Two posts carry the bridge of a bench robot, one on each side of its base. The two sides are mirror images. In mm: x outward from the base's side face, y back from the post's middle, z from the bench.

- Base: M8 threads at y ±18, z 48 and 104; 6 mm dowels at y ±42, z 76; a 22 mm cable hole at y 18, z 76. The cables climb inside the left post.
- Beam: underside at z 383, with M6 bolts at x 17, y −36, 0 and 36, and a 4 mm dowel at x 6, y 0.
- Load: 170 N down and 60 N along the beam, acting at z 432. The beam may sway 0.1 mm. In a crash the 60 N become 350 N.
- 600 a year; the post's foot may reach down to z 15.

A hollow profile gives stiffness, a cable duct and screw ports at once, so the post is extruded in 6063-T6, 34 x 100 mm, and sawn to 368 mm. Above the upper base bolts the beam's line is a lever of 328 mm: 60 x 328³ / (3 x 69,000 x 215,000) = 0.05 mm of sway. A crash stresses it by less than 20 MPa.

The wall against the base is 6 mm thick, since bolts and dowels bear on it; the others are 4 mm. The M8 screws go in through 14.5 mm holes in the outer wall and clamp only the inner one.

Three cross ribs carry round bosses, 13 mm across, tapped M6 for the beam. They leave open cells at y ±18 for bolts and cables. A smaller boss on the inner wall holds the dowel. All side holes are symmetric about the middle, so the same post, turned round, fits the other side.

The model, in CadQuery:

```python
"""Column. Here x counts from the post's middle, so the face against the base lies at x -17; y counts from the post's middle and z from the bench."""

from itertools import product as combinations
import cadquery as cq


def pair(half, middle=0):
    return middle - half, middle + half


def row(count, pitch, middle=0):
    return tuple(middle + (k - (count - 1) / 2) * pitch for k in range(count))


def grid(*axes):
    return list(combinations(*(a if isinstance(a, tuple) else (a,) for a in axes)))


PITCH = {3: 0.5, 4: 0.7, 5: 0.8, 6: 1, 8: 1.25}
CLEARANCE = {3: 3.4, 4: 4.5, 5: 5.5, 6: 6.6, 8: 9}
HEAD_ROOM = {3: 6.5, 4: 7.5, 5: 9, 6: 11, 8: 14.5}
DOWEL_PRESS, DOWEL_SLIP = -0.02, 0.02
BASE_HALF = 323
BASE_BOTTOM = 15
COLUMN_W = 34
COLUMN_D = 100
COLUMN_INNER_WALL = 6
COLUMN_X, COLUMN_PORTS = BASE_HALF + COLUMN_W / 2, row(3, 36)
COLUMN_BOLT_Y, COLUMN_BOLT_Z, CABLE_WAY = pair(18), (48, 104), (18, 76, 22)
COLUMN_DOWEL_Y, COLUMN_DOWEL_Z, BEAM_DOWEL_X = pair(42), 76, COLUMN_X - 11
BEAM_Z = 432
BEAM_HALF_H = 49
COLUMN_TOP = BEAM_Z - BEAM_HALF_H
COLUMN_H = COLUMN_TOP - BASE_BOTTOM


def tapped(points, m, depth):
    """A blind thread, drilled three pitches deeper."""
    return points.cboreHole(m - PITCH[m], m, depth, depth + 3 * PITCH[m])


bottom = cq.Workplane("XY", origin=(0, 0, BASE_BOTTOM))
top = cq.Workplane("XY", origin=(0, 0, COLUMN_TOP))
inner_face = cq.Workplane("YZ", origin=(-COLUMN_W / 2, 0, 0))
outer_face = cq.Workplane("YZ", origin=(COLUMN_W / 2, 0, 0))

cavity = (
    bottom.center((COLUMN_INNER_WALL - 4) / 2, 0)
    .rect(COLUMN_W - COLUMN_INNER_WALL - 4, COLUMN_D - 8)
    .extrude(COLUMN_H)
    .edges("|Z")
    .fillet(1)
)
ribs = bottom.pushPoints(grid(0, COLUMN_PORTS)).rect(COLUMN_W - 4, 4).extrude(COLUMN_H)
port_bosses = bottom.pushPoints(grid(0, COLUMN_PORTS)).circle(6.5).extrude(COLUMN_H)
dowel_boss = bottom.center(BEAM_DOWEL_X - COLUMN_X, 0).circle(5.5).extrude(COLUMN_H)
grooves = (
    bottom.pushPoints(grid(-COLUMN_W / 2, pair(COLUMN_PORTS[-1])))
    .rect(2, 3)
    .extrude(COLUMN_H)
)

column = (
    bottom.rect(COLUMN_W, COLUMN_D)
    .extrude(COLUMN_H)
    .edges("|Z")
    .fillet(2)
    .cut(cavity)
    .union(ribs)
    .union(port_bosses)
    .union(dowel_boss)
    .cut(grooves)
)

column = (
    column.copyWorkplane(inner_face)
    .pushPoints(grid(COLUMN_BOLT_Y, COLUMN_BOLT_Z))
    .circle(CLEARANCE[8] / 2)
    .cutBlind(COLUMN_INNER_WALL)
    .copyWorkplane(outer_face)
    .pushPoints(grid(COLUMN_BOLT_Y, COLUMN_BOLT_Z))
    .circle(HEAD_ROOM[8] / 2)
    .cutBlind(-4)
    .copyWorkplane(inner_face)
    .pushPoints(grid(pair(CABLE_WAY[0]), CABLE_WAY[1]))
    .circle(CABLE_WAY[2] / 2)
    .cutBlind(COLUMN_INNER_WALL)
    .copyWorkplane(inner_face)
    .pushPoints(grid(COLUMN_DOWEL_Y, COLUMN_DOWEL_Z))
    .circle((6 + DOWEL_SLIP) / 2)
    .cutBlind(COLUMN_INNER_WALL)
)

column = tapped(column.copyWorkplane(top).pushPoints(grid(0, COLUMN_PORTS)), 6, 16)
column = (
    column.copyWorkplane(top)
    .pushPoints([(BEAM_DOWEL_X - COLUMN_X, 0)])
    .hole(4 + DOWEL_PRESS, 8)
)

result = column
```
